Close the top of a robot's sensor column, beneath its camera head.

Take the column's top plane as datum. The frame and saddle below end there; they reach 62 mm to each side, 67 behind the centre and 58 ahead. Plastic skins, 145 long by 135 wide outside with 14 mm corners, end 3 mm below the plane. They press a foam ring, 4 mm thick when free, up against your piece.

Four M6 studs come up on 96 x 84. The head stands on 10 mm sleeves round them, 8 mm long, and its round boss, 84 across, hangs down through the middle. Round boss and sleeves a foam pad, 128 long by 116 wide and 12 mm thick when free, is squeezed into the 8 mm between head and piece, and keeps rain out of the holes. Tightening the studs clamps your piece between sleeves and saddle, and it must not creep there. Rain runs off the head onto its edge. 100 a year.

The piece is a lid and a clamped shim at once. The clamping rules out plastic, which would creep under the 10 mm sleeves and let the head work loose. 5052 sheet, 2 mm thick, holds the preload.

It follows the skins' outline, 145 x 135 with 14 mm corners, so it backs the foam ring right out to their outer faces. The frame supports it to within 5.5 mm of the edge at the sides and back. At the front it overhangs 14.5 mm, and only foam pushes there: the ring from below, and the front 6 mm of the head's pad from above.

The middle has an 85 mm hole, half a millimetre clear of the boss all round. Four 6.6 mm holes pass the studs. The piece is flat, so it needs one laser cut and no bending. Tumbling takes off the sharp edge, and a white coat on the top and the edge protects it from the rain. The coat would creep under the sleeves as plastic does, so the underside stays bare, and so does a 14 mm circle round each stud hole on top. The head's pad keeps those circles dry.

CAD program (OpenSCAD, mm):

```openscad
// Column cap.

$fn = 192;

SIDES = [-1, 1];
COLUMN = [145, 135];
COLUMN_R = 14;
CAP_T = 2;
PAD_BORE = 85;
FOOT_SCREW_PITCH = [96, 84];

thickness = CAP_T;
stud_hole = 6.6;
eps = 0.01;

module grid(x, y) {
    for (i = SIDES, j = SIDES)
        translate([i * x / 2, j * y / 2, 0])
            children();
}

module drill(d, depth) {
    translate([0, 0, -eps])
        cylinder(d = d, h = depth + 2 * eps);
}

module column_section() {
    offset(r = COLUMN_R)
        square([COLUMN[0] - 2 * COLUMN_R, COLUMN[1] - 2 * COLUMN_R], center = true);
}

difference() {
    linear_extrude(height = thickness)
        column_section();

    drill(PAD_BORE, thickness);

    grid(FOOT_SCREW_PITCH[0], FOOT_SCREW_PITCH[1])
        drill(stud_hole, thickness);
}
```
